Four wrist cables, two of 6 mm and two of 5, run through the hollow reducer that rolls our robot's forearm. The reducer's inner hub spins at up to 3,100 rev/min, so the cables need a guide that keeps them off it.

Datum is the reducer's output face. Behind it the hollow is 35 mm wide and 71 mm long, including a pulley on the hub. In front, the forearm casting turns slowly with the output. It has a recess of 40 mm, 2.2 mm deep, and beyond that a 32 mm bore down to 18.5 mm.

The guide should turn with the forearm and must not creep out backward. Cables are replaced one at a time, with a 13 mm plug passing beside the other three. They rub on it at every move. 300 a year.

Acetal is slippery and kind to cable sheaths, and if the hub ever touches it, nothing seizes. The piece is turned from rod in two chuckings.

The bore is 27 mm: a 13 mm plug leaves 14 mm beside it for the other cables. Outside, the long part is 31.6 mm, which gives a 2.3 mm wall and 1.7 mm of air to the spinning hub. It is 95 mm long in all and reaches 6 mm past the pulley, so cables can't drop onto its edge.

The front end is turned to 32.08 mm and pressed into the forearm's bore. A press in plastic relaxes, so a collar of 39 x 2 mm does the real holding. It lies in the recess and is shut in by the reducer's face, whose 35 mm hole it can't pass. Both mouths are chamfered for the cables.

The model, in CadQuery:

```python
"""J4 cable tube. z = 0 is its front end, and z runs backward: the reducer's output face lies at z = 18.
J4_OUTPUT_FACE and J4_TUBE_ENDS are counted forward from the elbow's axis."""

import cadquery as cq

LEAD = 0.5  # lead-in chamfer
PRESS = 0.02  # a quarter of what the front end has over the forearm's 32 mm bore

J4_OUTPUT_FACE = 193
J4_TUBE_D, J4_TUBE_BORE, J4_TUBE_ENDS, J4_TUBE_COLLAR = 32, 27, (116, 211), (39, 2)  # its collar is shut in between forearm and reducer

J4_TUBE_LENGTH = J4_TUBE_ENDS[1] - J4_TUBE_ENDS[0]
COLLAR_BACK = J4_TUBE_ENDS[1] - J4_OUTPUT_FACE - 0.1
COLLAR_FRONT = COLLAR_BACK - J4_TUBE_COLLAR[1]

back_r = (J4_TUBE_D - 0.4) / 2
front_r = (J4_TUBE_D + 4 * PRESS) / 2
collar_r = J4_TUBE_COLLAR[0] / 2
bore_r = J4_TUBE_BORE / 2

result = (
    cq.Workplane("XZ")
    .polyline([
        (back_r, J4_TUBE_LENGTH),
        (back_r, COLLAR_BACK),
        (collar_r, COLLAR_BACK),
        (collar_r, COLLAR_FRONT),
        (front_r, COLLAR_FRONT),
        (front_r, LEAD),
        (front_r - LEAD, 0),
        (bore_r + LEAD, 0),
        (bore_r, LEAD),
        (bore_r, J4_TUBE_LENGTH - LEAD),
        (bore_r + LEAD, J4_TUBE_LENGTH),
    ])
    .close()
    .revolve(360, (0, 0, 0), (0, 1, 0))
)
```
